A filming drone carries its battery on top, strapped to a small plate over the electronics. This plate is wanted.

- It carries 185 g of battery and camera, which weigh 2.3 times as much when the drone pulls up at full lift.
- It lies on two lower plates, one at each end, which reach to 25 mm from the centre.
- Four M2 screws go through it and those plates, at 11.7 mm each side and 29.1 mm fore and aft of the centre.
- A strap up to 18 mm wide goes round plate and battery at the middle, and must not creep fore or aft.
- Taking it off must open the way to the electronics.
- The shop that makes the 3,000 a year has no carbon-fibre laminate.

I treat the plate as a beam on its screws, 58 mm apart. At full lift the load, with the 4 g of the pad on top, is 2.3 x 1.85 = 4.3 N, spread over the span, so the moment is 4.3 x 58 / 8 = 31 N mm. The weakest section lies beside the centre window, where two strips of 4 mm remain. At 1.5 mm thick they have 3.0 mm³ of section modulus, which gives 10 MPa. Phenolic laminate bears that easily, and it is routed from sheet. A hard landing loads it far more and has to be tried.

Over the middle, the edges step in to a width of 23.8 mm. The strap lies in this recess, and the shoulders keep it from creeping.

The screws sit in ears at the four corners. Their button heads stand 1.3 mm proud, and on the bare plate a hard landing could drive them into the battery's cells. So a self-adhesive pad of solid rubber, 50 Shore A and 3 mm thick, goes on top and holds the battery 1.7 mm above the heads. It measures 52 x 22 mm: its ends stop 1.3 mm short of the heads, which stay open to the key, and its sides keep clear of the strap. To reach the heads, the battery would have to squeeze it by 1.7 / 3 = 57%. With a modulus of about 2 MPa, and 740 mm² of it backed by the plate between the cut-outs, that takes 0.57 x 2 x 740 = 840 N on a rigid backing. The plate is not rigid: spread over the span, 840 N would stress it to 840 x 58 / 8 / 3.0 = 2,000 MPa, far more than the laminate bears. It sags well before that and leaves the battery on the pad's ends, beside the heads, so less force closes the gap. The trial of a hard landing must therefore also show that the heads stay off the cells. Only these four screws hold the plate, so it comes off quickly. A cross and two chevrons are cut out to save weight.

The model, in CadQuery:

```python
"""Battery plate. A rubber pad, 52 x 22 x 3, is stuck on top, between the front and rear screw heads."""

import math
import cadquery as cq

WHEELBASE, DIAGONAL_ANGLE = 125, 40.8
ROTOR_X = WHEELBASE / 2 * math.cos(math.radians(DIAGONAL_ANGLE))
ROTOR_Y = WHEELBASE / 2 * math.sin(math.radians(DIAGONAL_ANGLE))
LADDER_AIM = 41.7  # degrees from the cross axis to the inward line at a rotor's axis, from which the screws' angles count
PLATE = 1.5
M2_CLEAR = 2.2
SCREW_R = 37.5
INNER_BOSS = 23.4


def polar(r, angle, centre=(0, 0)):
    return (centre[0] + r * math.cos(math.radians(angle)), centre[1] + r * math.sin(math.radians(angle)))


def flange_screw(angle):
    """Where a screw stands on the circle about the rotor's axis at +x, +y."""
    return polar(SCREW_R, 180 + LADDER_AIM + angle, (ROTOR_X, ROTOR_Y))


def both_sides(*points):
    return [(side * x, y) for x, y in points for side in (1, -1)]


def both_ends(*points):
    return [(x, end * y) for x, y in points for end in (1, -1)]


MID_SCREW = flange_screw(-INNER_BOSS)
EAR, WINDOW_R = 2.3, 0.85
BATTERY_END = [(0, 34.5, -7.5), (9.6, 26.1, 5), (*MID_SCREW, EAR), (15, 25.8, -2), (10.7, 22.3, 3), (12.7, 11.6, 1), (12.9, 9.3, -1)]
CROSS = [(0, -3.6), (7.9, -8), (7.9, -2.6), (4, 0), (7.9, 2.6), (7.9, 8), (0, 3.6)]
TOP_CHEVRON = [(0, 9.6), (8.8, 14.8), (8.8, 21.7), (0, 16.3)]


def chain(circles):
    """The outline of a chain of circles and their tangents, given anticlockwise."""
    tangents = []
    for (x0, y0, r0), (x1, y1, r1) in zip(circles, circles[1:] + circles[:1]):
        outward = math.degrees(math.atan2(y1 - y0, x1 - x0) - math.acos((r0 - r1) / math.hypot(x1 - x0, y1 - y0)))
        tangents.append((polar(r0, outward, (x0, y0)), polar(r1, outward, (x1, y1))))
    outline = cq.Workplane("XY").moveTo(*tangents[0][0])
    for (_, end), (onward, _) in zip(tangents, tangents[1:] + tangents[:1]):
        outline = outline.lineTo(*end)
        if math.dist(end, onward) > 1e-6:
            outline = outline.tangentArcPoint(onward, relative=False)
    return outline.close()


def mirrored(half):
    """A whole outline from its half at +x."""
    return half + [(-x, *rest) for x, *rest in reversed(half) if x]


def forward(rear):
    """The same stretch of outline at the other end of the craft."""
    return [(x, -y, *rest) for x, y, *rest in reversed(rear)]


def window(half):
    return cq.Workplane("XY").polyline(mirrored(half)).close().extrude(PLATE).edges("|Z").fillet(WINDOW_R)


def plate(half, holes, windows=()):
    part = chain(mirrored(half)).extrude(PLATE)
    for opening in windows:
        part = part.cut(opening)
    return part.faces(">Z").workplane(origin=(0, 0, 0)).pushPoints(holes).hole(M2_CLEAR)


def centre_windows(chevron):
    return [window(CROSS), window(chevron), window(forward(chevron))]


rear = BATTERY_END[::-1]

result = plate(forward(rear) + rear, both_sides(*both_ends(MID_SCREW)), centre_windows(TOP_CHEVRON))
```
